The forearm of a small robot starts here: a hollow right-angle piece between the elbow joint's output and the forearm tube. Peak torque is 70 N m.

Let z be the joint axis and x the forearm axis, crossing at zero. The joint's output is a spigot of 75.9 mm, 9 long, which enters from above with its shoulder at z = 49.5. It has eight radial M3 threads, 3.3 mm inside the mouth, and the link there is 86 mm across. The threads stand 45° apart, starting 22.5° from x towards y, except that the first is at 24.5°. This connection is opened for repairs, and a rubber band 7 mm wide will hide the screws.

The forearm tube has a spigot of 67.9 mm, 9 long, with its shoulder at x = 55.5; the tube is 78 mm across there. It never has to come off. Its spigot has a reamed 4 mm hole at x = 51, on the side towards the joint.

Three leads pass through at a bend radius of 25 mm. Splashes are normal. 600 pieces a year.

Inside, the bend is wider than either mouth, so no straight core could leave it. It is cast in A356 in a metal die round a sand core, and both necks are then machined to true bores.

The body sweeps through oval sections from 86 mm at the joint to 78 mm at the forearm. The wall is 4.5 mm at mid-bend and thickens to 6.5 mm towards the necks. Stress is low: 70 000 / (π x 40² x 4.5) is about 3 N/mm². The leads have ample room for their radius.

The joint's neck has a 76 mm bore, eight countersunk radial holes and a step 1 mm deep for the band. The band covers the screws but not the seam at the mouth, where the spigot has 0.1 mm of play and would let splashes in. So a thin bead of silicone goes on the spigot's shoulder each time the joint is fitted. What squeezes out is wiped off before it sets, as the neck turns only 1 mm from the joint's housing. The connection still comes apart for repairs.

The forearm's neck needs no screws. Its 68 mm bore takes a bonded spigot; at 10 N/mm² the glue bears π x 34² x 9 x 10 = 327 N m. A reamed 4 mm hole takes a pin that sets the angle and secures the bond.

The part in CadQuery (millimetres):

```python
"""Elbow bend."""

import math
import cadquery as cq

ELBOW_STEP = 102.5
GAP = 1  # between a housing and the neck that it turns
BAND_W = 7
BAND_T = 1
NECK_L = 9.5
NECK_WALL = 5
SPIGOT_L = 9
COUPLING_SCREWS, COUPLING_KEY, COUPLING_Z = 8, 2, 3.3
SINK_D = 5.8
ELBOW_PORT, ELBOW_WALL = 55.5, 4.5
ELBOW_OUT = 52  # output end below the port's axis
ELBOW_R, WRIST_R = 43, 39  # radius of the side port
ELBOW_NECK = ELBOW_STEP - ELBOW_OUT - GAP
CLEAR = 3.4
PIN_D = 4
ELBOW_ROWS = ((0, 89), (11, 90), (22, 93), (34, 96), (45, 96), (56, 92), (68, 85.5), (79, 80.5), (90, 79))  # angle about the inner corner, distance to the outside


def neck(r, banded=True):
    """A neck into which a tube is bonded has no band."""
    seat = r - BAND_T if banded else r
    bore = r - NECK_WALL
    band = [(r, -BAND_W), (seat, -BAND_W)] if banded else []
    points = [(r, -NECK_L), *band, (seat, -0.3), (seat - 0.3, 0), (bore + 0.5, 0), (bore, -0.5), (bore, -NECK_L)]
    return cq.Workplane("XZ").polyline(points).close().revolve(360, (0, 0, 0), (0, 1, 0))


def elbow_bend(inside):
    """The bend between the two necks, or the room in it."""
    rows = []
    for angle, far in ELBOW_ROWS:
        f = angle / 90
        wall = inside * (NECK_WALL + 1.5 - (NECK_WALL + 1.5 - ELBOW_WALL) * math.sin(math.pi * f))
        near, half = 3 - 2 * f, ELBOW_R + (WRIST_R - ELBOW_R) * f * f
        c, s = math.cos(math.radians(angle)), math.sin(math.radians(angle))
        middle = (far + near) / 2
        plane = cq.Plane(
            origin=(ELBOW_PORT - NECK_L - middle * c, 0, ELBOW_NECK - NECK_L - middle * s),
            xDir=(c, 0, s),
            normal=(-s, 0, c),
        )
        rows.append(cq.Workplane(plane).ellipse((far - near) / 2 - wall, half - wall).val())
    return cq.Workplane(obj=cq.Solid.makeLoft(rows))


# the joint's mouth is sealed with a bead of silicone, which isn't drawn
piece = (
    elbow_bend(0)
    .cut(elbow_bend(1))
    .union(neck(ELBOW_R).translate((0, 0, ELBOW_NECK)))
    .union(neck(WRIST_R, banded=False).rotate((0, 0, 0), (0, 1, 0), 90).translate((ELBOW_PORT, 0, 0)))
)

# countersunk coupling screws, pointing inward along x
screw = (
    cq.Workplane("XY")
    .polyline([
        (2, 0),
        (2, SINK_D / 2),
        (0, SINK_D / 2),
        ((CLEAR - SINK_D) / 2, CLEAR / 2),
        (-NECK_WALL, CLEAR / 2),
        (-NECK_WALL, 0),
    ])
    .close()
    .revolve(360, (0, 0, 0), (1, 0, 0))
    .translate((ELBOW_R - BAND_T, 0, ELBOW_NECK - COUPLING_Z))
)
# The first screw stands a little off the even pitch, so that the links fit at one angle only.
for k in range(COUPLING_SCREWS):
    angle = (k + 0.5) * 360 / COUPLING_SCREWS + (COUPLING_KEY if k == 0 else 0)
    piece = piece.cut(screw.rotate((0, 0, 0), (0, 0, 1), angle))

# the tube is bonded into the elbow, and a pin on the side towards the joint (+z) clocks and secures it
pin = (
    cq.Workplane("XY", origin=(ELBOW_PORT - SPIGOT_L / 2, 0, WRIST_R + 1))
    .circle(PIN_D / 2)
    .extrude(-(NECK_WALL + 3.5 + 1))
)

result = piece.cut(pin)
```
